The topmost fin closes a stack on a server's processor cooler. Heights are from its underside, positions from the processor's centre with x along the air, all in mm.

- Nothing may stand higher than 0.9, where the chassis limit lies.
- The fin below has collars round the pipes that end 0.70 under this fin. Its upright flanges, along y = -45 and y = 50, stand 0.4 to 0.8 outside those edges and reach up to 0.1.
- On each flange, at x = 25 and 43.5, a nose 3 wide and 0.4 thick is folded over this fin.
- Pipes 6 thick end at 0.8, at (36.5, -13) and (42.5, 25); heat should pass from these. At (36.5, 13) and (42.5, -25) only 3.2 mm filling tips come through.
- A 9 mm driver passes at (37.5, ±37.5).
- A fan bracket needs notches, 7.5 x 1.5, at y = ±30.75 in the edge x = 21. Between them the fan's blades need a hollow, 2.8 deep at y = 0.
- The whole stack's outer edge, x = 48, is recessed to x = 42.5 from y = 4.5 to 29, with sloping ends.

Yearly quantity: 20,000.

Height decides this fin. The plate takes 0.4 mm and the folded noses another 0.4, which leaves 0.1 mm. A collar pointing up, even 0.6 mm high, would reach 1.0 mm and break the limit. So the collars point down. At 0.6 mm they clear those of the fin below by 0.1 mm.

It needs no flanges, as nothing rests on it. Along both ends it has lips 0.8 mm wide instead, coined to 0.3 mm, which lie on the flanges below while the plate keeps its height. Gaps of 3.2 mm in the lips let the noses through.

The material is nickel-plated aluminium 1050-H14. Without flanges to fold, a three-station die and a sizing die are enough.

All four holes are 6.2 mm with a lobe for solder paste, but only the two full-size pipes make a joint. The recess in the outer edge halves one of these, so this fin adds little cooling. The driver holes are 11 mm.

The model, in CadQuery:

```python
"""Small top fin."""

import cadquery as cq

SOCKET_PITCH = 75
PIPE_D = 6
INNER_LEG, OUTER_LEG = (36.5, 13), (42.5, 25)
FIN_T, BEND_R = 0.4, 0.4
FOLD = FIN_T + BEND_R  # a flange stands so far outside the flat plate
SEAT = 0.1  # and reaches so far above this fin's underside, where a lip lies on it
INNER, NEAR = 21, -45  # beside the fan gap, and at the near end
NOTCH_FROM, NOTCH_TO, NOTCH_DEPTH = 27, 34.5, 1.5  # for the fan bracket
HOLLOW_APEX, HOLLOW_R = 5.3, 130  # room for the fan's blades
SMALL_OUT, SMALL_FAR = 48, 50
RECESS_X, RECESS_Y = 42.5, (1, 4.5, 29, 33.5)  # the small stack's recess, which halves one collar
EDGE_R = 1
NICK_R = 0.3
SLOPE_R = 3
INSET = 1.5
TOOL_D = 11  # lets a driver down to the socket's screws
LOBE_W, LOBE_REACH = 2.5, 4.7  # the lobe breaks through each collar, so that its bead of solder paste lies on the pipe
SOLDER = 0.1  # between pipe and collar
COLLAR_D, COLLAR_R = PIPE_D + 2 * SOLDER, 0.2
TOP_COLLAR_H = 0.6
NOSE_W = 3
LOCK_PLAY = 0.1
SMALL_LOCKS = (25, 43.5)
LEGS = [(x, j * y) for x, y in (INNER_LEG, OUTER_LEG) for j in (-1, 1)]
MOUNT_HOLES = [(SOCKET_PITCH / 2, j * SOCKET_PITCH / 2) for j in (-1, 1)]
NOTCH = [(INNER, NOTCH_TO, NICK_R), (INNER + NOTCH_DEPTH, NOTCH_TO, NICK_R), (INNER + NOTCH_DEPTH, NOTCH_FROM, NICK_R), (INNER, NOTCH_FROM, NICK_R)]
FAN_EDGE = [*NOTCH, (INNER + HOLLOW_APEX, 0, HOLLOW_R), *[(x, -y, r) for x, y, r in NOTCH[::-1]]]
RECESS = [(SMALL_OUT, RECESS_Y[0], SLOPE_R), (RECESS_X, RECESS_Y[1], SLOPE_R), (RECESS_X, RECESS_Y[2], NICK_R), (SMALL_OUT, RECESS_Y[3], EDGE_R)]
SMALL_OUTLINE = [(INNER, NEAR, EDGE_R), (SMALL_OUT, NEAR, EDGE_R), *RECESS, (SMALL_OUT, SMALL_FAR, EDGE_R), (INNER, SMALL_FAR, EDGE_R), *FAN_EDGE]


def rounded(corners):
    points = [(x, y) for x, y, r in corners]
    shape = cq.Sketch().polygon([*points, points[0]])
    for x, y, r in corners:
        shape = shape.vertices(cq.NearestToPointSelector((x, y, 0))).fillet(r).reset()
    return shape


def rims(part, radius, z):
    """The collars' round edges of this radius at this height."""
    return part.edges("%CIRCLE").filter(
        lambda e: abs(e.radius() - radius) < 1e-3 and abs(e.Center().z - z) < 1e-3
    )


def make_plate(outline, height):
    """A fin's plate: a collar is drawn round each leg, then the outline and the lobes are cut through the collars."""
    top = cq.Workplane("XY", origin=(0, 0, FIN_T))
    depth = FIN_T + height
    bore_r = COLLAR_D / 2

    plate = (
        top.placeSketch(outline).extrude(-FIN_T)
        .union(top.pushPoints(LEGS).circle(bore_r + 3 * FIN_T).extrude(-FIN_T))
        .union(top.pushPoints(LEGS).circle(bore_r + FIN_T).extrude(-depth))
    )
    plate = rims(plate, bore_r + FIN_T, 0).fillet(COLLAR_R)
    plate = plate.cut(top.pushPoints(LEGS).circle(bore_r).extrude(-depth))
    plate = rims(plate, bore_r, FIN_T).fillet(COLLAR_R + FIN_T)

    lobes = (
        top.pushPoints([(x, y + LOBE_REACH / 2) for x, y in LEGS])
        .slot2D(LOBE_REACH + LOBE_W, LOBE_W, 90)
        .extrude(-depth)
    )
    tool_holes = top.pushPoints(MOUNT_HOLES).circle(TOOL_D / 2).extrude(-depth)
    return (
        plate.intersect(top.placeSketch(outline).extrude(-depth))
        .cut(lobes)
        .cut(tool_holes)
    )


def make_lips():
    """The coined lips along both ends, with gaps for the locks."""
    seat = cq.Workplane("XY", origin=(0, 0, SEAT))
    rows = (NEAR - FOLD / 2, SMALL_FAR + FOLD / 2)
    strips = (
        seat.pushPoints([((INNER + SMALL_OUT) / 2, y) for y in rows])
        .rect(SMALL_OUT - INNER - 2 * INSET, FOLD)
        .extrude(FIN_T - SEAT)
    )
    locks = (
        seat.pushPoints([(x, y) for x in SMALL_LOCKS for y in rows])
        .rect(NOSE_W + 2 * LOCK_PLAY, FOLD)
        .extrude(FIN_T - SEAT)
    )
    return strips.cut(locks)


# The last fin: its collars point down, and its coined lips lie on the flanges below, whose noses are folded over it.
result = make_plate(rounded(SMALL_OUTLINE), TOP_COLLAR_H).union(make_lips())
```
